This is the frame of a honing guide that rolls on a wet bench stone. Datum: the roller shaft's axis at mid-width; y runs back along the blade, z up from it.

- Shaft: Ø4.76 mm, turns and slides 4 mm to the left.
- Roller: 53 mm long, sweeps a radius of 9.6 mm. The parts on the shaft need inner faces at x = ±31.3.
- Index knob, left: Ø9.4 skirt ending at x = -34.5, with four notches 4 wide and 2.8 deep that must lock on the frame.
- Clamping head: its underside slopes 30°, rising to the back, with vee grooves at 11 mm pitch and 28° flanks. An M6 stud holds it, square to the slope, at y 13.6, z 47.5. Around the stud the head has a channel 10.5 wide, whose roof lies 3.3 above that point.
- Blade: 38 wide, passing between z 9.6 and 27.8.
- At a 10° blade angle the stone lies 7.8 mm from the shaft's axis and falls away behind.
- It stands unaided on a bench.
- Hand load 50 N; 8,000 a year.

The frame has to join a shaft below the blade to a sloping seat above it, so it is a loop with a window about 74 mm wide at its front. At 8,000 a year I die cast it in zinc alloy, drawn along the blade with one side slide at the left lug, and powder coat it with the bores masked.

Two lugs, 2.9 mm thick, are reamed in line to 4.8 mm for the shaft. A rib on the left one, 3.5 mm wide, fits the knob's notches with room for the coat. It stands out 3.1 mm with the leg behind it, where neither die half can reach, so the slide forms it and pulls out to the left.

The pad carries two vee ribs, 11 mm apart and 46 mm long, which hold the head square. Their crests are rounded to 1.5 mm, so the head can't perch on a flat. A boss 3.1 mm high brings the M6 thread to 6.7 mm in a pad of only 3.6 mm.

The sole is parallel to the pad, so the pad is level when the guide stands. Its heel clears the stone by 1 mm at 10°. A pocket cores out the cross bar.

CAD program (FreeCAD, mm):

```python
"""Base."""

from math import acos, asin, atan2, cos, degrees, hypot, pi, radians, sin, sqrt, tan
import FreeCAD as App
import Part
from FreeCAD import Vector

SLOPE = 30  # of the pad against the blade
SOLE_BACK, SOLE_DOWN, SOLE_W = 5, 13, 12.2  # the flat that it stands on clears the stone at a 10 degree bevel
PAD_BACK, PAD_UP = 35.5, 34.3
STEP = 11
DRAFT, STEEP, EDGE = 1.5, 3, 0.7  # draft of deep and of low walls; edge radius
LOOP = [(-7, 37.2, 34, -9, 10), (30, 45.3, 37, -12, 17)]  # y, half width, half foot, bottom, shoulder radius
WINDOW = [(0, 35.5, 10, 9), (30, 40.5, 8.5, 13.5)]  # y, half width, floor, shoulder radius
WAIST, WINDOW_R = 18, 2
LEG_FRONT, LEG_BACK, SILL = 10, 24.5, 9.5  # depth of the legs
PAD_ENDS, PAD_T = (-12.4, 14), 3.6
RIB_L, RIB_W, RIB_FLANK, CREST_R = 46, 11.5, 28, 1.5  # vee ribs with no flat for the head to perch on
BOSS_D, BOSS_H = 10, 3.1
LUG_IN, LUG_OUT, LUG_R = 31.3, 34.2, 5.8
TROUGH_R, TROUGH_BLEND = 10.6, 3
SCALLOP_AT, SCALLOP_R = (6, -2.5), 11
POCKET_Z, POCKET = 2.7, [(13, 62, 7.4), (26, 82, 8.6)]  # y, length, width
TOOTH_W, TOOTH_H = 3.5, 3.1  # the rib that the index knob's notches sit on
BORE = 4.8
INDEX_NECK = 9.4
STUD = 6
S, C = sin(radians(SLOPE)), cos(radians(SLOPE))
RIB_H = RIB_W / 2 * tan(radians(RIB_FLANK))  # to where the flanks would meet
ORIGIN, X, Z = Vector(0, 0, 0), Vector(1, 0, 0), Vector(0, 0, 1)
LEVEL = App.Placement(ORIGIN, App.Rotation(X, SLOPE))
PAD = LEVEL * App.Placement(Vector(0, PAD_BACK, PAD_UP), App.Rotation())  # on the base


def side(place, back, up=0):
    """(y, z) of the point so far back and up from a place."""
    point = place.multVec(Vector(0, back, up))
    return point.y, point.z


def height(place, y, up=0):
    """z at y of the sloping plane that lies so far above a place."""
    y0, z0 = side(place, 0, up)
    return z0 + (y - y0) * S / C


def slant(depth):
    """What the draft comes to over a depth."""
    return abs(depth) * tan(radians(DRAFT))


def wrap(start, end, r):
    """Start, middle and end of the arc that tangents from two points wrap anticlockwise round a circle at the origin."""
    a, b = (atan2(z, y) + s * acos(r / hypot(y, z)) for s, (y, z) in ((1, start), (-1, end)))
    sweep = (b - a) % (2 * pi)
    return [(r * cos(a + t * sweep), r * sin(a + t * sweep)) for t in (0, 0.5, 1)]


def sharp(body):
    """The edges at which faces meet at more than 25 degrees."""
    edges = []
    for edge in body.Edges:
        middle = edge.valueAt(edge.getParameterByLength(edge.Length / 2))
        n = [face.normalAt(*face.Surface.parameter(middle)) for face in body.ancestorsOfType(edge, Part.Face)]
        if degrees(n[0].getAngle(n[-1])) > 25:
            edges.append(edge)
    return edges


def draw(start, *steps):
    """The wire that runs from start by steps, each the end of a line or the middle and end of an arc."""
    edges = []
    for step in steps:
        if isinstance(step, tuple):
            middle, end = step
            edges.append(Part.Arc(start, middle, end).toShape())
        else:
            end = step
            edges.append(Part.makeLine(start, end))
        start = end
    return Part.Wire(edges)


HEEL = side(LEVEL, SOLE_BACK, -SOLE_DOWN)
BACK_EDGE = [side(LEVEL, SOLE_BACK + SOLE_W, -SOLE_DOWN), (LEG_BACK, 28), side(PAD, PAD_ENDS[1], 1)]
FRONT_EDGE = [(LEG_FRONT, SILL), (LEG_FRONT, WAIST + 2), side(PAD, PAD_ENDS[0], 0.5)]
LUG_FACES = [App.Placement(Vector(s * LUG_OUT, 0, 0), App.Rotation(Z, -s * DRAFT)) for s in (-1, 1)]


def bend(start, end, r):
    """The arc of radius r that runs clockwise between two points at the same y."""
    chord = end - start
    sag = r - sqrt(r**2 - (chord.Length / 2) ** 2)
    out = Vector(-chord.z, 0, chord.x) * (sag / chord.Length)
    return Part.Arc(start, (start + end) * 0.5 + out, end).toShape()


def arch(y, half, foot, top, shoulder, half_bottom, bottom, r):
    """An outline at y, drawn clockwise from the left foot; arcs of radius r lead from the feet to the bottom."""
    p = [
        Vector(x, y, z)
        for x, z in (
            (-half, foot),
            (-half, top - shoulder),
            (shoulder - half, top),
            (half - shoulder, top),
            (half, top - shoulder),
            (half, foot),
            (half_bottom, bottom),
            (-half_bottom, bottom),
        )
    ]
    return Part.Wire([
        Part.makeLine(p[0], p[1]),
        bend(p[1], p[2], shoulder),
        Part.makeLine(p[2], p[3]),
        bend(p[3], p[4], shoulder),
        Part.makeLine(p[4], p[5]),
        bend(p[5], p[6], r),
        Part.makeLine(p[6], p[7]),
        bend(p[7], p[0], r),
    ])


def loop():
    """The loop, before it gets its outline from the side."""
    wires = []
    for y, half, foot, bottom, shoulder in LOOP:
        r = ((half - foot) ** 2 + (WAIST - bottom) ** 2) / (2 * (half - foot))
        wires.append(arch(y, half, WAIST, height(PAD, y), shoulder, foot, bottom, r))
    return Part.makeLoft(wires, True, True)


def window():
    """The opening that the blade passes through; it widens toward the back."""
    wires = [
        arch(y, half, floor + WINDOW_R, height(PAD, y, -PAD_T), shoulder, half - WINDOW_R, floor, WINDOW_R)
        for y, half, floor, shoulder in WINDOW
    ]
    return Part.makeLoft(wires, True, True)


def pocket():
    """Cores the cross bar out from behind."""
    wires = []
    for y, length, width in POCKET:
        r = width / 2
        x = length / 2 - r
        wires.append(
            draw(
                Vector(-x, y, POCKET_Z + r),
                Vector(x, y, POCKET_Z + r),
                (Vector(x + r, y, POCKET_Z), Vector(x, y, POCKET_Z - r)),
                Vector(-x, y, POCKET_Z - r),
                (Vector(-x - r, y, POCKET_Z), Vector(-x, y, POCKET_Z + r)),
            )
        )
    core = Part.makeLoft(wires, True, True)
    return core.makeFillet(1, [edge for edge in core.Edges if edge.BoundBox.YMax < POCKET[0][0] + 1])


as_cast = False

trough_ends = Part.Face(
    Part.makePolygon([
        Vector(-LUG_IN - slant(15), -15, -15),
        Vector(LUG_IN + slant(15), -15, -15),
        Vector(LUG_IN - slant(15), 15, -15),
        Vector(-LUG_IN + slant(15), 15, -15),
        Vector(-LUG_IN - slant(15), -15, -15),
    ])
).extrude(Vector(0, 0, 30))
trough = Part.makeCylinder(TROUGH_R, 3 * LUG_IN, Vector(-1.5 * LUG_IN, 0, 0), X).common(trough_ends)
trough = trough.makeFillet(TROUGH_BLEND, [edge for edge in trough.Edges if isinstance(edge.Curve, Part.Ellipse)])

# room for the fingers, outside a lug
scallop = Part.makeCone(SCALLOP_R, SCALLOP_R + 2, 20, Vector(0, *SCALLOP_AT), Vector(-1, 0, 0))
scallop = scallop.makeFillet(3, [edge for edge in scallop.Edges if edge.BoundBox.XMin > -1])
scallops = [scallop, scallop.mirror(ORIGIN, X)]
for shape, place in zip(scallops, LUG_FACES):
    shape.Placement = place

# with a tail, so that it draws
flank = Part.makeBox(60, 60, 20, Vector(-30, -30, 0))
flank.Placement = App.Placement(Vector(0, (STEP + RIB_W) / 2, 0), App.Rotation(X, -RIB_FLANK))
boss_r = BOSS_D / 2
boss_top_r = boss_r - BOSS_H * tan(radians(STEEP))
boss_end = Part.makeCone(boss_r, boss_top_r, BOSS_H, ORIGIN, Z, 180).rotated(ORIGIN, Z, 180)
boss = Part.Face(
    Part.makePolygon([
        Vector(-boss_r, 0, 0),
        Vector(boss_r, 0, 0),
        Vector(boss_top_r, 0, BOSS_H),
        Vector(-boss_top_r, 0, BOSS_H),
        Vector(-boss_r, 0, 0),
    ])
).extrude(Vector(0, STEP + boss_r, 0))
boss = boss.cut(flank).fuse(boss_end).removeSplitter()

rib_end = (RIB_L - RIB_W) / 2
crest_z = RIB_H - CREST_R / cos(radians(RIB_FLANK))  # centre of the crest's radius
crest_y = CREST_R * sin(radians(RIB_FLANK))
flank_top = crest_z + CREST_R * cos(radians(RIB_FLANK))
half_flank = radians(RIB_FLANK / 2)
nib = Part.Face(
    draw(
        Vector(rib_end, -RIB_W / 2, 0),
        Vector(rib_end, -crest_y, flank_top),
        (
            Vector(rib_end, -CREST_R * sin(half_flank), crest_z + CREST_R * cos(half_flank)),
            Vector(rib_end, 0, crest_z + CREST_R),
        ),
        Vector(rib_end, 0, 0),
        Vector(rib_end, -RIB_W / 2, 0),
    )
).revolve(Vector(rib_end, 0, 0), Z, 180)
rib = Part.Face(
    draw(
        Vector(-rib_end, -RIB_W / 2, 0),
        Vector(-rib_end, -crest_y, flank_top),
        (Vector(-rib_end, 0, crest_z + CREST_R), Vector(-rib_end, crest_y, flank_top)),
        Vector(-rib_end, RIB_W / 2, 0),
        Vector(-rib_end, -RIB_W / 2, 0),
    )
).extrude(Vector(2 * rib_end, 0, 0))
rib = rib.fuse(nib).fuse(nib.mirror(ORIGIN, X)).removeSplitter()

# the loop, and its outline from the side
nose = [Vector(-50, *point) for point in wrap(FRONT_EDGE[0], HEEL, LUG_R)]
front = [Vector(-50, *point) for point in FRONT_EDGE]
back = [Vector(-50, *point) for point in BACK_EDGE]
rise = front[2] - front[1]
bow_r = (rise.y**2 + rise.z**2) / (-2 * rise.y)  # upright where it leaves the legs
half_bow = asin(rise.z / bow_r) / 2
bow = front[1] + Vector(0, bow_r * (cos(half_bow) - 1), bow_r * sin(half_bow))
outline = Part.Face(
    draw(
        nose[0],
        front[0],
        front[1],
        (bow, front[2]),
        back[2],
        (back[1], back[0]),
        Vector(-50, *HEEL),
        nose[2],
        (nose[1], nose[0]),
    )
).extrude(Vector(100, 0, 0))

# lugs
beside = Part.Face(
    Part.makePolygon([
        Vector(LUG_OUT - slant(8), -8, -SILL - 1),
        Vector(50, -8, -SILL - 1),
        Vector(50, LEG_FRONT, -SILL - 1),
        Vector(LUG_OUT + slant(LEG_FRONT), LEG_FRONT, -SILL - 1),
        Vector(LUG_OUT - slant(8), -8, -SILL - 1),
    ])
).extrude(Vector(0, 0, 2 * (SILL + 1)))
outline = outline.cut(beside).cut(beside.mirror(ORIGIN, X)).removeSplitter()

base = loop().common(outline).cut(window()).cut(trough)
base = base.makeFillet(EDGE, sharp(base))
base = base.cut(scallops[0]).cut(scallops[1]).removeSplitter()
tooth = Part.Face(
    draw(
        Vector(1 - LUG_OUT, -TOOTH_W / 2, -INDEX_NECK / 2),
        Vector(TOOTH_W / 2 - TOOTH_H - LUG_OUT, -TOOTH_W / 2, -INDEX_NECK / 2),
        (
            Vector(-TOOTH_H - LUG_OUT, 0, -INDEX_NECK / 2),
            Vector(TOOTH_W / 2 - TOOTH_H - LUG_OUT, TOOTH_W / 2, -INDEX_NECK / 2),
        ),
        Vector(1 - LUG_OUT, TOOTH_W / 2, -INDEX_NECK / 2),
        Vector(1 - LUG_OUT, -TOOTH_W / 2, -INDEX_NECK / 2),
    )
).extrude(Vector(0, 0, INDEX_NECK))
base = base.fuse(tooth).cut(pocket())

# the pad's ribs and boss
for y in (-STEP / 2, STEP / 2):
    ridge = rib.copy()
    ridge.Placement = PAD * App.Placement(Vector(0, y, 0), App.Rotation())
    base = base.fuse(ridge)
boss.Placement = PAD
base = base.fuse(boss)
if not as_cast:
    base = base.cut(Part.makeCylinder(BORE / 2, 80, Vector(-40, 0, 0), X))
    stud = Part.makeCylinder(STUD / 2, 16, Vector(0, 0, -8))
    stud.Placement = PAD
    base = base.cut(stud)

result = base.removeSplitter()
Part.show(result)
```
